Two of these enclose the tilt drive under a patrol robot's camera head and turn with it, above a round well 130 mm in diameter whose floor has a 106 mm hole that must be kept shut against dust. Inside stand two uprights, 6 mm thick and 44 mm deep, centred 32 mm either side of the pan axis, with M3 threads in their front and rear edges 77.5 mm above the well's floor; a motor pulley 15 mm in diameter reaches 50.6 mm out from the axis at a height of 43 mm. The well is 3 mm deep at the tower's front and 26 mm at its rear. The head turns 170° each way and tilts up by 45°; when it is level, its front wall comes down to 76.5 mm above the well's floor. The cover carries no load but hands will touch it, it must come off to reach the belt without disturbing the head, and four are needed a year.

With four a year and no load, I print it in ABS, standing on its foot, then sand and paint it. Splitting the neck across its depth gives two equal halves, so one file makes both. Their foot sits down in the well, so neither pulls straight off: each is turned to the tower's front, where the well is shallowest, unscrewed, lifted 15 mm and drawn out. The head is tilted up for the front half, whose screws and top 6 mm lie behind the head's front wall, and is level for the rear one. Each stops 0.2 mm short of the middle, which leaves a 0.4 mm seam.

The wall is 2.4 mm. The neck tapers from 118 mm wide at the bottom to 100 at the top, which still passes the end of the motor pulley by about 0.5 mm. That is close, and worth checking on the first print.

A half-round foot, 126 mm across and 3 mm thick, turns in the well with 2 mm of air round it and laps the hole by 10 mm. Two inner ribs, 8 mm wide, rest on the uprights' edges, so the M3 screws pull against solid plastic. Their heads sit in shallow recesses.

The part in build123d (millimetres):

```python
"""Neck half. Drawn as the rear one, with +y to the rear and the pan axis at x = y = 0; its ribs lie on the uprights.
z = 0 is the underside of its foot, 1.5 mm above the well's floor; NECK_Z, NECK_TOP and NECK_SCREW_Z are heights above the ground.
The two come off to bare the tilt drive, and their round foot covers the hole in the well."""

from build123d import *

Y = Vector(0, 1, 0)
SIDES = (1, -1)  # the robot's left (+x), then its right; it drives toward -y
CLEAR = {3: 3.4, 4: 4.5, 5: 5.5, 6: 6.6, 8: 9}  # clearance holes, ISO 273
NECK_Z, NECK_TOP, NECK_HW, NECK_TOP_HW = 1272, 1353, 59, 50
NECK_HD, NECK_TOP_HD, NECK_R, NECK_FOOT_D, NECK_FOOT_T = 27, 25.5, 10, 126, 3
PRINT_WALL = 2.4
YOKE_HW = 29
YOKE_HD = 22
YOKE_T = 6
NECK_SCREW_Z, NECK_SEAM = 1348, 0.4  # the screws lie behind the head's chin
ON_BASE = (Align.CENTER, Align.CENTER, Align.MIN)


def boss(d, start, way, length, mode=Mode.ADD):
    with Locations(Plane(start, z_dir=way)):
        Cylinder(d / 2, length, align=ON_BASE, mode=mode)


def hole(d, start, way, depth):
    boss(d, start, way, depth, Mode.SUBTRACT)


def block(xs, ys, zs, mode=Mode.ADD):
    with Locations((sum(xs) / 2, sum(ys) / 2, sum(zs) / 2)):
        Box(abs(xs[1] - xs[0]), abs(ys[1] - ys[0]), abs(zs[1] - zs[0]), mode=mode)


def span(size, centre=0):
    return centre - size / 2, centre + size / 2


height, screw_x = NECK_TOP - NECK_Z, YOKE_HW + YOKE_T / 2
with BuildPart() as part:
    Cylinder(NECK_FOOT_D / 2, NECK_FOOT_T, align=ON_BASE)
    for inset, mode in ((0, Mode.ADD), (PRINT_WALL, Mode.SUBTRACT)):
        for z, hw, hd in ((0, NECK_HW, NECK_HD), (height, NECK_TOP_HW, NECK_TOP_HD)):
            with BuildSketch(Plane.XY.offset(z)):
                RectangleRounded(2 * (hw - inset), 2 * (hd - inset), NECK_R - inset)
        loft(mode=mode)
    for s in SIDES:
        block(span(8, s * screw_x), (YOKE_HD, NECK_TOP_HD - 0.3), (0, height))
        hole(CLEAR[3], (s * screw_x, YOKE_HD, NECK_SCREW_Z - NECK_Z), Y, 8)
        hole(6.5, (s * screw_x, NECK_TOP_HD - 0.5, NECK_SCREW_Z - NECK_Z), Y, 4)
    split(bisect_by=Plane((0, NECK_SEAM / 2, 0), z_dir=Y))

result = part.part
```
